Two small moving parts in a toy's gear drive, a gear and a pawl, each turn on a fixed pin that also keeps them from sliding off. Measured from the floor of the blind hole in the nylon frame, the hole is 1.48 mm across and ends at 4.0 mm for the pawl and 4.3 mm for the gear; the moving part, with a 1.65 mm bore, has its outer face at 11.0 mm and needs 0.2 mm of freedom there. The worst load is 20 N sideways from the pawl, 3.4 mm beyond the mouth of the hole, and both places take the same pin, 200,000 a year.

A plain pin would need a clip to hold the moving part, so I give it a head and make it by heading stainless 304 wire in one blow.

The shank is 1.5 mm thick: a light press in the frame, helped by a knurl over the gripped length, and 0.15 mm of play in the moving part. A press of 0.02 mm alone is too little to count on in nylon, as a moulded hole can vary by more than that. The knurl's crests raise it to 0.10 mm. It is straight, with 16 grooves, and is rolled after heading. It runs from 0.5 to 3.5 mm from the tip and is 1.58 mm over its crests, so that it passes the 1.65 mm bore and stays inside either hole. The shank is 11.2 mm long under the head. Pushed to the floor of the hole, it leaves the wanted 0.2 mm without any gauge on the line.

Bending at the frame's face is 20 N x 3.4 mm = 68 N mm, or about 200 MPa, which drawn wire bears. The head is 2.8 mm across and 0.6 mm high, well over the 1.65 mm bore, with a rounded edge. The other end is chamfered to find the hole.

The part in build123d (millimetres):

```python
"""Pivot pin, knurled where the frame grips it. Its origin is under the head, and its tip points to +Z."""

from build123d import *

PLAY = 0.2
GEAR_X = -6
FRAME_X = 1
FRAME_BOSS_L = 4
PIN_D = 1.5
PIN_HEAD_D = 2.8
PIN_HEAD_H = 0.6
KNURL_D = 1.58                  # over the crests: it must pass the moving part's 1.65 mm bore
KNURL_L = 3
KNURL_LEAD = 0.5                # plain length at the tip
KNURL_GROOVES = 16
GROOVE_SIDE = 0.15              # flank of a groove
BOTTOM = (Align.CENTER, Align.CENTER, Align.MIN)
TOP = (Align.CENTER, Align.CENTER, Align.MAX)
PIN_X = GEAR_X - PLAY
PIN_L = FRAME_X + FRAME_BOSS_L - PIN_X

with BuildPart() as pin:
    Cylinder(PIN_D / 2, PIN_L, align=BOTTOM)
    chamfer(pin.edges().sort_by(Axis.Z)[-1], 0.3, 0.15)
    Cylinder(PIN_HEAD_D / 2, PIN_HEAD_H, align=TOP)
    fillet(pin.edges().sort_by(Axis.Z)[0], 0.25)
    # Straight knurl; its crests are the metal rolled out of its grooves
    with Locations((0, 0, PIN_L - KNURL_LEAD)):
        Cylinder(KNURL_D / 2, KNURL_L, align=TOP)
        with PolarLocations(KNURL_D / 2, KNURL_GROOVES):
            Box(GROOVE_SIDE, GROOVE_SIDE, KNURL_L, rotation=(0, 0, 45), align=TOP, mode=Mode.SUBTRACT)

result = pin.part
```
